On a gantry's cross axis, this part ties the lead screw's nut to the carriage plate. Take the screw's axis as datum: the plate's rear face lies 23 mm in front of it, with two holes for M4 screws, 11 mm above and below the axis and 11.25 mm left of the seat of the nut's flange. The polymer nut has a body of 16 mm, 20 mm long, and a flange on its right with two M3 holes 12 mm above and below the axis. At the left end of travel a rubber bumper, 6 mm across and 16 mm in front of the axis, must meet the part 22.5 mm left of the flange's seat. An inductive switch, whose face is 13.6 mm behind the axis, must sense the part there; it sees steel at 2.5 mm and aluminium at about a third of that. The drive pushes with up to 75 N. Yearly need: 100.

One block can hold the nut, meet the bumper and trip the switch, so no separate flag or stop is needed. It is milled from 6061 and anodised black.

Its length along the screw is 22.5 mm, from the flange's seat to the bumper. From the plate it reaches 36 mm back, which leaves 0.6 mm to the switch: close enough for aluminium to be sensed. It is 34 mm high, so 3.5 mm of metal stays outside the nut's M3 threads.

The nut's body passes a 16.2 mm bore, with 0.1 mm of play all round, and only the flange locates it. The M4 threads end about 4 mm before the bore.

At 75 N the screw tips the block with 75 x 23 mm = 1.7 N·m. From the screws to the foot's edge is 11 mm, so the two M4 together hold about 155 N, which is little for them.

The part in build123d (millimetres):

```python
"""X nut bracket. The screw's axis lies at y = 38, z = -23, and the seat of the nut's flange at x = 106; x points right, y to the rear."""

from collections import namedtuple
from build123d import *

UP = (0, 0, 1)
RIGHT = (1, 0, 0)
FRONT = (0, -1, 0)
BACK = (0, 1, 0)
CUT = Mode.SUBTRACT
CAP = "ISO4762"
PITCH = {2: 0.4, 3: 0.5, 4: 0.7, 5: 0.8, 6: 1, 8: 1.25}


class Screws(namedtuple("Screws", "standard d length places")):
    """A group of like screws: each place is the seat of a head, with the shank along its -z."""

    def on(self, *frames):
        return self._replace(places=[frame * place for frame in frames for place in self.places])


def both(a, middle=0):
    return (middle - a, middle + a)


def grid(xs, ys, zs):
    """All points with these coordinates; each is a number or several."""
    xs, ys, zs = (v if isinstance(v, (tuple, list)) else (v,) for v in (xs, ys, zs))
    return [(x, y, z) for x in xs for y in ys for z in zs]


def facing(out, points):
    """A place at each point whose z looks that way."""
    return [Location(Plane(point, x_dir=BACK if out[0] else RIGHT, z_dir=out)) for point in points]


WALL_Y = 410
Rail = namedtuple("Rail", "width height pitch sink top gap block_w block_l steel_l along across deep")
RAIL_15 = Rail(15, 10, 40, 4.5, 16, 4, 32, 42.1, 26.7, 20, 25, 4)
BUMPER_H = 3
SENSOR_SIZE = (23, 8, 8.4)
SENSOR_GAP = 0.6
BEAM_Y = 345
WEB = (WALL_Y - BEAM_Y - 5, WALL_Y - BEAM_Y)
BACKBONE_FACE = 31
X_AXIS = (38, -23)
X_MOUNT = (-314, -265)
X_RANGE = (-8.5, 571.5)


def on_x_axis(x, out=RIGHT):
    return facing(out, [(x, *X_AXIS)])[0]


ARM_X = -337
PLATE_Y = (BACKBONE_FACE - RAIL_15.top - 8, BACKBONE_FACE - RAIL_15.top)  # carriage plate
X_BRACKET = (X_MOUNT[1] + BUMPER_H - ARM_X - X_RANGE[0], 106)
X_BRACKET_SCREWS = Screws(CAP, 4, 12, facing(FRONT, grid(sum(X_BRACKET) / 2, PLATE_Y[0] + 4.5, both(11, X_AXIS[1]))))
X_NUT_SCREWS = Screws(CAP, 3, 12, facing(RIGHT, grid(X_BRACKET[1] + 5, X_AXIS[0], both(12, X_AXIS[1]))))


def outline(axis, corners, start):
    """A sketch square to that axis; a corner (u, v, r) is rounded."""
    plane = {"x": Plane.YZ.offset(start), "y": Plane.XZ.offset(-start), "z": Plane.XY.offset(start)}[axis]
    with BuildSketch(plane) as sketch:
        Polygon(*[c[:2] for c in corners], align=None)
        for u, v, r in (c for c in corners if len(c) > 2 and c[2]):
            fillet(sketch.vertices().sort_by_distance((u, v, 0))[0], r)
    return sketch.sketch


def prism(axis, corners, span, mode=Mode.ADD):
    extrude(outline(axis, corners, span[0]), span[1] - span[0], dir={"x": RIGHT, "y": BACK, "z": UP}[axis], mode=mode)


def block(x, y, z, mode=Mode.ADD, r=0, axis="z"):
    """A box between these bounds, with the edges along the axis rounded."""
    u, v, span = {"x": (y, z, x), "y": (x, z, y), "z": (x, y, z)}[axis]
    prism(axis, [(u[0], v[0], r), (u[1], v[0], r), (u[1], v[1], r), (u[0], v[1], r)], span, mode)


def rod(places, d, span, mode=Mode.ADD):
    """A cylinder along each place's z."""
    with Locations(*[at * Pos(0, 0, sum(span) / 2) for at in places]):
        Cylinder(d / 2, span[1] - span[0], mode=mode)


def hole(places, d, depth):
    rod(places, d, (-depth, 0), CUT)


def tap(screws, depth=0):
    """Tapped holes at the major diameter: to that depth below the seat, or with the tap's run-out past the tip."""
    hole(screws.places, screws.d, depth or screws.length + 3.5 * PITCH[screws.d])


with BuildPart() as bracket:
    block(X_BRACKET, (PLATE_Y[1], WEB[0] - SENSOR_SIZE[2] - SENSOR_GAP), both(17, X_AXIS[1]), r=2, axis="x")
    rod([on_x_axis(X_BRACKET[0])], 16.2, (0, X_BRACKET[1] - X_BRACKET[0]), CUT)
    tap(X_BRACKET_SCREWS)
    tap(X_NUT_SCREWS)

result = bracket.part
```
